This is the body of a watertight camera pod that works 2.2 m deep in fresh water, one a year. Its two end pieces have shoulders 245 mm apart and enter 29 mm each, with a 73.8 mm land over the first 9.5 mm and a 71.94 mm land beyond it that carries two 3 mm O-rings in grooves of 67.2 mm; three M4 set screws lock each end piece, 4.7 mm from its shoulder and 120° apart, one of them at the bottom, so that the camera stands upright. A clamp 40 mm wide with an 80 mm rubber-lined bore grips the body 55 mm from its rear end, where an M4 screw from below must keep it from turning, and a 29 mm square camera has to pass through on a tray, which stays inside with a leak probe under it and reaches 34 mm from the axis.

The clamp fixes the outside at 80 mm, so I start from stainless tube with a 70 mm bore and polish it. Pressure is minor: 0.022 MPa × 40 / 3 gives 0.3 MPa in the thinnest wall.

The real risk is cutting the O-rings on assembly. Each end is therefore bored in three steps. A 74 mm mouth, 10 mm deep, holds the M4 lock threads, and the O-rings, 73.2 mm across, pass it with 0.4 mm to spare all round if the end piece is held central. By hand it can sit 1 mm off, so the inner edges of the threaded holes must be rounded and smoothed before assembly. A 3 mm long cone then squeezes them into the 72 mm seat, where the 2.4 mm gap compresses the 3 mm cord by 20%. The seat ends 30 mm deep, 1 mm beyond the end piece.

For the clamp's screw there is a pointed dimple, 3.3 mm deep, 55 mm from the rear. The wall there is 5 mm, so it stays closed.

CAD program (FreeCAD, mm):

```python
"""Pod barrel: z runs forward from its rear end, and y is up when it hangs in the clamp, whose middle lies at z = -BARREL_START."""

import math
import FreeCAD as App
import Part
from FreeCAD import Vector

BREAK = 0.5  # lead-in
CLAMP_R = 48
CLOCK_SCREW_L = 10
POD_D = 80
POD_ID = 70
POD_SEAT = 72
BARREL_START = -55
BARREL_L = 245
POD_SPIGOT = 29
POD_LOCK = (2.5, 4.4)
POD_MOUTH, POD_MOUTH_L, POD_LEAD = 74, 10, 3  # the O-rings clear the lock screws' holes if held central, and a cone leads them into the seat
DIMPLE_D, DIMPLE_POINT = 4.2, 1.3  # seat of an M4 set screw, and how far its point lies under the screw's tip
LOCK_D = 4
Y = Vector(0, 1, 0)
Z = Vector(0, 0, 1)


def ring(diameter, count, start=0):
    return [(diameter / 2 * math.cos(a), diameter / 2 * math.sin(a)) for a in (math.radians(start + 360 * k / count) for k in range(count))]


def turned(points):
    """Radius and height of each corner of a turned piece."""
    corners = [Vector(r, 0, z) for r, z in points]
    section = Part.Face(Part.makePolygon(corners + corners[:1]))
    return section.revolve(Vector(0, 0, 0), Z, 360)


LOCK_AT = POD_LOCK[0] + POD_LOCK[1] / 2
LOCK_WAYS = [Vector(x, y, 0) for x, y in ring(2, 3, 30)]
BARREL_END = [(POD_MOUTH / 2 + BREAK, 0), (POD_MOUTH / 2, BREAK), (POD_MOUTH / 2, POD_MOUTH_L), (POD_SEAT / 2, POD_MOUTH_L + POD_LEAD), (POD_SEAT / 2, POD_SPIGOT + 1), (POD_ID / 2, POD_SPIGOT + 1)]
BARREL_OUTSIDE = [(POD_D / 2 - BREAK, 0), (POD_D / 2, BREAK), (POD_D / 2, BARREL_L - BREAK), (POD_D / 2 - BREAK, BARREL_L)]
BARREL_INSIDE = BARREL_END + [(r, BARREL_L - z) for r, z in BARREL_END[::-1]]


def lock_holes():
    start = POD_MOUTH / 2 - 0.5
    length = POD_D / 2 + 1 - start
    return [Part.makeCylinder(LOCK_D / 2, length, way * start + Z * z, way) for z in (LOCK_AT, BARREL_L - LOCK_AT) for way in LOCK_WAYS]


def dimple():
    """A blind hole that ends in the drill's cone."""
    depth = POD_D / 2 - CLAMP_R + CLOCK_SCREW_L + DIMPLE_POINT
    point = 0.3 * DIMPLE_D
    shoulder = Vector(0, -POD_D / 2 + depth - point, -BARREL_START)
    return [
        Part.makeCylinder(DIMPLE_D / 2, depth - point + 1, shoulder, -Y),
        Part.makeCone(DIMPLE_D / 2, 0.05, point, shoulder, Y),
    ]


def make_pod_barrel():
    barrel = turned(BARREL_OUTSIDE + BARREL_INSIDE[::-1])
    for hole in lock_holes() + dimple():
        barrel = barrel.cut(hole)
    return barrel


result = make_pod_barrel()
Part.show(result)
```
